This panel closes the right side of a games machine's base and takes the knocks in a rental van, so it must come off on site. Sizes are from the base's front face and the floor.

- The frame's side is flat, from 45 to 800 mm high. A table lies on top.
- A fixed lip covers the first 18 mm behind the front, 1.7 mm clear of the frame.
- The rear sheet's outside is at 780.4 mm. It has three M5 threads, 52 mm in from the frame's side, at heights 130, 420 and 710.
- Foot nuts sit under the frame at 21 and 759 mm; keep 40 mm from each.
- Two hand pockets, 122.6 mm wide inside with their roofs 706 mm high, are welded behind the panel at 155 and 625 mm. So is a level 20 mm square tube, 652 mm long, at height 732, which stiffens the sheet.
- Two M8 bolts pass at 704 mm, heights 110 and 180, and hold an outrigger with its foot against the panel's outside. An M4 earth stud sits at 640 mm, height 200.
- 300 a year.

Knocks and quick changes call for one light sheet with few screws. I use 1.2 mm DC01 steel, laser cut and folded, which needs no tool.

The front edge starts at 6 mm, so 12 mm of it lies under the lip and needs no screws there. A 16 mm fold along the bottom hooks under the frame with 0.5 mm of play. It is 652 mm long and so stays 43 mm from the foot nuts. At the rear a 62 mm return laps over the rear sheet and carries the panel's own three screws. Their 6.6 mm holes give an M5 screw 0.8 mm each way. Before the panel can slide back, the outrigger and its two M8 bolts must come off too, so a change takes five fasteners and the nut of the earth wire, which must go back on.

The top edge stops at 799.5 mm, just under the table. The hand slots are 115 x 32 mm, with their upper edges at 706 mm, level with the pockets' roofs, so that fingers bear on a flat and not on a sheet edge. Two 9 mm holes pass the M8 bolts and a 4 mm hole takes the earth stud.

The part in CadQuery (millimetres):

```python
"""Right side panel, lying on its outside: -X runs back from the base's front face, Y up from the floor and Z into the base."""

import math
import cadquery as cq

CLEAR = {3: 3.4, 4: 4.5, 5: 5.5, 6: 6.6, 8: 9, 10: 11, 12: 13.5}  # clearance holes, ISO 273 medium
BASE_BOTTOM = 45
BASE_TOP = 800

SHEET = 1.2
TUBE = 40
RAIL = 698
SKIN_X = RAIL / 2 + TUBE + SHEET
FRAME_FRONT, FRAME_REAR = SHEET + TUBE / 2, SHEET + 1.5 * TUBE + RAIL
MID_Y = (FRAME_FRONT + FRAME_REAR) / 2
SKIN_REAR = 2 * MID_Y
PANEL_PLAY, PANEL_FRONT, PANEL_RETURN, PANEL_HOOK = 0.5, 6, 62, 16  # a side panel slides under its corner strip, hooks under the low rail and is screwed at the rear
PANEL_SCREWS = [(y, SKIN_X - 337) for y in (130, 420, 710)]
BRACE_L = 652
HAND_SLOTS = [(-MID_Y + x, 690) for x in (-235, 235)]
HAND_SLOT = (115, 32)
OUTRIGGER_BOLTS = [(-704, 110), (-704, 180)]
SIDE_EARTH = (-640, 200)
STUD_HOLE = 4  # for a self-clinching M4 stud

BEND = 2 * SHEET  # outside radius of a fold
RELIEF = 2.5 * SHEET


def flange(plane, origin, leg, length):
    """A folded leg, square to the plate, with its bend. leg is measured outside."""
    outer = BEND - BEND * math.sqrt(0.5)
    inner = BEND - (BEND - SHEET) * math.sqrt(0.5)
    return (
        cq.Workplane(plane, origin=origin)
        .moveTo(BEND, 0)
        .threePointArc((outer, outer), (0, BEND))
        .lineTo(0, leg)
        .lineTo(SHEET, leg)
        .lineTo(SHEET, BEND)
        .threePointArc((inner, inner), (BEND, SHEET))
        .close()
        .extrude(length)
    )


rear = -(SKIN_REAR + SHEET)
bottom = BASE_BOTTOM - SHEET - PANEL_PLAY
top = BASE_TOP - PANEL_PLAY
hook_rear, hook_front = -MID_Y - BRACE_L / 2, -MID_Y + BRACE_L / 2

# flat plate, relieved at both ends of the hook
plate = (
    cq.Workplane("XY")
    .polyline([
        (-PANEL_FRONT, bottom),
        (-PANEL_FRONT, top),
        (rear + BEND, top),
        (rear + BEND, bottom),
        (hook_rear - RELIEF, bottom),
        (hook_rear - RELIEF, bottom + RELIEF),
        (hook_rear, bottom + RELIEF),
        (hook_rear, bottom + BEND),
        (hook_front, bottom + BEND),
        (hook_front, bottom + RELIEF),
        (hook_front + RELIEF, bottom + RELIEF),
        (hook_front + RELIEF, bottom),
    ])
    .close()
    .pushPoints(HAND_SLOTS)
    .slot2D(*HAND_SLOT)
    .pushPoints(OUTRIGGER_BOLTS)
    .circle(CLEAR[8] / 2)
    .pushPoints([SIDE_EARTH])
    .circle(STUD_HOLE / 2)
    .extrude(SHEET)
)

rear_return = flange("XZ", (rear, top, 0), PANEL_RETURN, top - bottom)
hook = flange("YZ", (hook_rear, bottom, 0), PANEL_HOOK, BRACE_L)

screw_holes = (
    cq.Workplane("YZ", origin=(rear, 0, 0))
    .pushPoints(PANEL_SCREWS)
    .circle(CLEAR[6] / 2)
    .extrude(SHEET)
)

result = plate.union(rear_return).union(hook).cut(screw_holes)
```
